Each propeller of a toy quadcopter is driven through one pair of gears. This part holds motor and propeller shaft in mesh. Origin: rotor axis at the body's seam; u runs outward along the arm.

1. Motor: 8.5 mm can, 20 mm long, axis at u = -15.4, top face at -3.7 mm, inserted from below. Its shaft carries a 5.4 mm pinion, which stands from -3 to 0.8 mm. The centre distance may err by 0.15 mm.
2. Two bushes, 4 mm outside and 2 mm long, on the rotor axis: 0.7 to 2.7 and 9.4 to 11.4 mm high.
3. A 27 mm gear wheel turns between -2.2 and -0.1 mm and enters from the outer side.
4. The body clamps the part between heights 0.7 and 1.9 mm. Pins of 1.6 mm stand at u = -17.5, 7.3 mm to each side. A 3.5 mm boss passes at u = -29.6. Keep the way free for a 1.7 mm screw driven down at u = 6.3.
5. Room round the motor: 11 mm bore. Above, a 6.2 mm hole at 6.5 mm.
6. Peak torque 6.5 mN m, thrust 0.5 N; 400,000 a year.

Centre distance decides this part, so both axes sit in one moulding. Acetal holds its size and is springy enough for press fits.

A 1.2 mm plate fills the clamped gap, with holes for the two pins, the boss and the screw. From it a tube rises to 11.4 mm, 5.8 mm across at the top, with a 3.96 mm bush seat at each end. A rib braces it towards the motor.

Below the plate a closed sleeve, 10.6 mm across at its lower end, reaches down to -12 mm. Four straight ridges on 8.41 mm grip the 8.5 mm can and centre it. A ring above them stops the can at -3.7 mm and leaves a 7.2 mm hole for the pinion.

The wheel overlaps the motor in plan, so the sleeve is cut away above -2.9 mm on the wheel's side. The ring below that cut stays whole and keeps its grip. All bores run vertically and come off plain core pins.

CAD program (CadQuery, mm):

```python
"""Motor carrier. Its origin is on the rotor axis, at the height of the seam."""

import math
import cadquery as cq

ROTOR_PITCH = 172
ARM = ROTOR_PITCH / math.sqrt(2)
DRAFT = 0.75
MODULE = 0.4
PINION_TEETH = 11
WHEEL_TEETH = 66
CENTRES = MODULE * (PINION_TEETH + WHEEL_TEETH) / 2
PRESS, SOFT_PRESS = 0.04, 0.09  # interference in a stiff seat, and in one that gives
LEAD_IN = 0.3
MOTOR_D = 8.5
MOTOR_Z = -3.7
BUSH_D = 4
BUSH_L = 2
CLEAR = 1.9
BOSS_D = 3.5
PLATE_Z, PLATE_T, PLATE_W, PLATE_SPREAD = 0.7, 1.2, 4.4, 17
TUBE_D, TUBE_BORE, TUBE_TOP = 5.8, 3.3, 11.4
SLEEVE_D, SLEEVE_Z, SLEEVE_TOP = 10.6, -12, -2.9  # a closed ring round the can, below the wheel
PINION_ROOM, WHEEL_ROOM = 7.2, 14.1
RIDGES, RIDGE_W, RIDGE_GAP, RIDGE_LEAD = 4, 1.6, 0.15, 0.8  # even lands that centre and grip the can, with clearance between
EAR_U, EAR_V, EAR_D, PIN_D, EYE_D = -17.5, 7.3, 3.8, 1.6, 5.8
SLIP = 0.1  # play of a moulded pilot
LUG_U = 16.7
WELL_US = (54, 92)
GUARD_SCREW_U = 6.3
SLOPE = math.tan(math.radians(DRAFT))
PLATE_TOP = PLATE_Z + PLATE_T


def pillar(d, root, end, at=(0, 0)):
    """A drafted boss or core pin: d across at its free end, wider towards its root."""
    height = abs(end - root)
    return cq.Solid.makeCone(d / 2 + SLOPE * height, d / 2, height, cq.Vector(*at, root), cq.Vector(0, 0, end - root))


def rod(d, z0, z1, at=(0, 0)):
    return cq.Solid.makeCylinder(d / 2, abs(z1 - z0), cq.Vector(*at, min(z0, z1)))


def mouth(d, z, inward, size=LEAD_IN, at=(0, 0)):
    """The lead-in of a hole that starts at z and runs up (1) or down (-1)."""
    return cq.Solid.makeCone(d / 2 + size, d / 2 - 0.05, size + 0.05, cq.Vector(*at, z), cq.Vector(0, 0, inward))


def shell_screws():
    """Where the screws that close the shell stand along an arm, from the rotor axis."""
    return [(u - ARM, 0) for u in WELL_US] + [(LUG_U, 0)]


def wheel_window():
    """The wheel's way into the motor sleeve, with the opening in the plate over it."""
    return cq.Workplane(obj=pillar(SLEEVE_D + 0.6, PLATE_TOP + 1, SLEEVE_TOP, (-CENTRES, 0))).intersect(
        pillar(WHEEL_ROOM * 2, PLATE_TOP + 1, SLEEVE_TOP)
    )


motor, tail, ears = (-CENTRES, 0), shell_screws()[1], [(EAR_U, v) for v in (EAR_V, -EAR_V)]
seat, grip, window = BUSH_D - PRESS, MOTOR_D - SOFT_PRESS, wheel_window()

ridges = (
    cq.Workplane("XY", origin=(0, 0, SLEEVE_Z))
    .circle(SLEEVE_D / 2 - 0.3)
    .circle(grip / 2)
    .extrude(MOTOR_Z - SLEEVE_Z)
    .intersect(
        cq.Workplane("XY", origin=(0, 0, SLEEVE_Z))
        .polarArray(MOTOR_D / 2, 180 / RIDGES, 360, RIDGES)
        .rect(2, RIDGE_W)
        .extrude(MOTOR_Z - SLEEVE_Z)
    )
    .cut(cq.Solid.makeCone(MOTOR_D / 2 + LEAD_IN, grip / 2 - 0.02, RIDGE_LEAD, cq.Vector(0, 0, SLEEVE_Z)))
)

plate = (
    cq.Workplane("XY", origin=(0, 0, PLATE_Z))
    .moveTo((tail[0] + GUARD_SCREW_U) / 2, 0)
    .slot2D(GUARD_SCREW_U - tail[0] + PLATE_W, PLATE_W)
    .extrude(PLATE_T)
    .moveTo(EAR_U, 0)
    .slot2D(2 * EAR_V + EAR_D, EAR_D, 90)
    .extrude(PLATE_T)
    .polyline([(0, -TUBE_D / 2), (0, TUBE_D / 2), (EAR_U, PLATE_SPREAD / 2), (EAR_U, -PLATE_SPREAD / 2)])
    .close()
    .extrude(PLATE_T)
)
for at, d in ((motor, SLEEVE_D + 1.2), (tail, EYE_D), ((0, 0), TUBE_D + 1.2)):
    plate = plate.moveTo(*at).circle(d / 2).extrude(PLATE_T)
for places, d in (([tail], BOSS_D + SLIP), (ears, PIN_D + 2 * SLIP), ([(GUARD_SCREW_U, 0)], CLEAR)):
    for at in places:
        plate = plate.cut(rod(d, PLATE_Z, PLATE_TOP, at))

# rib from the tube towards the motor
toe = -CENTRES + SLEEVE_D / 2 + 1
rib = (
    cq.Workplane("XZ")
    .polyline([(-TUBE_D / 2 + 0.5, PLATE_TOP), (-TUBE_D / 2 + 0.5, PLATE_TOP + 2.4), (toe, PLATE_TOP + 0.4), (toe, PLATE_TOP)])
    .close()
    .extrude(0.45, both=True)
)

carrier = (
    cq.Workplane(obj=pillar(SLEEVE_D, PLATE_Z, SLEEVE_Z, motor))
    .union(plate)
    .union(pillar(TUBE_D, PLATE_TOP, TUBE_TOP))
    .union(rib)
    .cut(window)
    .cut(pillar(MOTOR_D + RIDGE_GAP, PLATE_TOP + 1, SLEEVE_TOP, motor))
    .cut(pillar(MOTOR_D + RIDGE_GAP, SLEEVE_Z, MOTOR_Z, motor))
    .cut(rod(PINION_ROOM, MOTOR_Z, SLEEVE_TOP, motor))
    .union(ridges.translate((*motor, 0)))
    .cut(pillar(TUBE_BORE, TUBE_TOP, PLATE_Z))
    .cut(rod(seat, PLATE_Z, PLATE_Z + BUSH_L))
    .cut(rod(seat, TUBE_TOP - BUSH_L, TUBE_TOP))
    .cut(mouth(seat, PLATE_Z, 1))
    .cut(mouth(seat, TUBE_TOP, -1))
)

result = carrier
```
